Each pole of a cabinet transformer's push-in terminal needs a spring that clamps the wire inside a copper cage. The plastic housing must not carry the clamp force.

In mm: the cage's back inner face is Y 0, its top edge Z 0, the pole's middle X 0. The contact face is at Y 15.1. The cage is 6.6 deep and open at +X; its side wall spans X −2.9 to −2.0, with 0.8 inside corners. Below Z −5.1 it is cut away up to Y 1.6.

Wires of 0.5, 1.5 and 2.5 mm² are pushed down by hand at Y 12.3 to 15 and must resist 20, 40 and 50 N. A pusher at Y 10.1 travels from Z 0.5 down 3.0 to its stop; this must open 2.2. The spring returns it.

Room: X ±3, Z 10.8, round a Ø4.2 post at Y 3.3, Z 6.8. Dry, 40 °C. Yearly: 160,000.

To keep the clamp force out of the plastic, a leaf spring closes it inside the cage: the heel bears on the back face while the toe presses the wire on the contact face.

The toe slopes down at 20° towards that face. A wire going in bends it aside, and a pull wedges it tighter. The pusher lands on its flat, just past the knee, and should open 2.3 mm; that and pull-out need testing.

At 160,000 a year a die pays. Hard stainless 301 strip, 0.61 mm thick, is blanked and bent across the grain. Thinner strip would clamp less; thicker would strain more over the same stroke. Both bends have a 2.5 mm inside radius, about four thicknesses, and the bow clears the post.

Heel and toe are 4.04 mm wide, to miss the cage's corner radius. The 5.7 mm bow rests on the cage's top edge; a lug hooks under the wall with 0.1 mm play.

CAD program (build123d, mm):

```python
"""Clamp spring. The brief's Y 0 and Z 0 lie at Y 4.7 and Z -0.2 here; X is the same."""

from math import cos, radians, sin, tan
from build123d import *

BAR_T, BAR_R, BAR_W, BAR_BACK, BAR_FACE, BAR_TOP, BAR_FLOOR = 0.91, 0.8, 5.8, 4.7, 19.8, -0.2, -6.8
CAGE_FLAT = BAR_T + BAR_R - BAR_W / 2
LEAF_T, LEAF_W, BOW_R, LEG_ANGLE, TOE_ANGLE, KNEE_Y, EDGE_Z = 0.61, 5.7, 2.5, 68, 20, 13.3, -1.5
LEAF_BACK, LEAF_HEEL, LUG_H, SHOULDER_Y = BAR_BACK + LEAF_T / 2, BAR_FLOOR + 0.1, 1.3, 12.7


def toe_z(y, depth=0):
    """Height of the clamp spring's flat toe, at a depth under its upper face."""
    return EDGE_Z + (BAR_FACE - y) * tan(radians(TOE_ANGLE)) - depth / cos(radians(TOE_ANGLE))


def on_leg(y):
    """A point on the middle line of the clamp spring's steep leg."""
    return y, toe_z(KNEE_Y, LEAF_T / 2) + (KNEE_Y - y) * tan(radians(LEG_ANGLE))


LEAF_TIP = BAR_FACE - LEAF_T / 2 * sin(radians(TOE_ANGLE))
LEAF_PATH = [(LEAF_BACK, LEAF_HEEL), on_leg(LEAF_BACK), on_leg(KNEE_Y), (LEAF_TIP, toe_z(LEAF_TIP, LEAF_T / 2))]
BOW_PATH = [(LEAF_BACK, BAR_TOP), on_leg(LEAF_BACK), on_leg(SHOULDER_Y)]


def outline(*points):
    """A face within these corners, whichever way round they run."""
    face = Face(Wire.make_polygon(points))
    return face if face.normal_at().Z > 0 else Face(Wire.make_polygon(points[::-1]))


def rect(u0, v0, u1, v1):
    return outline((u0, v0), (u1, v0), (u1, v1), (u0, v1))


def strip(path, thickness, radius):
    """Section of a bent strip, from the corners of its middle line and its inside radius."""
    with BuildSketch() as section:
        with BuildLine():
            FilletPolyline(*path, radius=radius + thickness / 2)
        trace(line_width=thickness)
    return section.sketch


with BuildPart() as spring:
    with BuildSketch(Plane.YZ.offset(CAGE_FLAT)):
        add(strip(LEAF_PATH, LEAF_T, BOW_R))
    extrude(amount=LEAF_W / 2 - CAGE_FLAT)
    # the wider bow and a lug on the heel hook over and under the cage's wall
    with BuildSketch(Plane.YZ.offset(CAGE_FLAT)):
        add([strip(BOW_PATH, LEAF_T, BOW_R), rect(BAR_BACK, LEAF_HEEL, BAR_BACK + LEAF_T, LEAF_HEEL + LUG_H)])
    extrude(amount=-LEAF_W / 2 - CAGE_FLAT)

result = spring.part
```
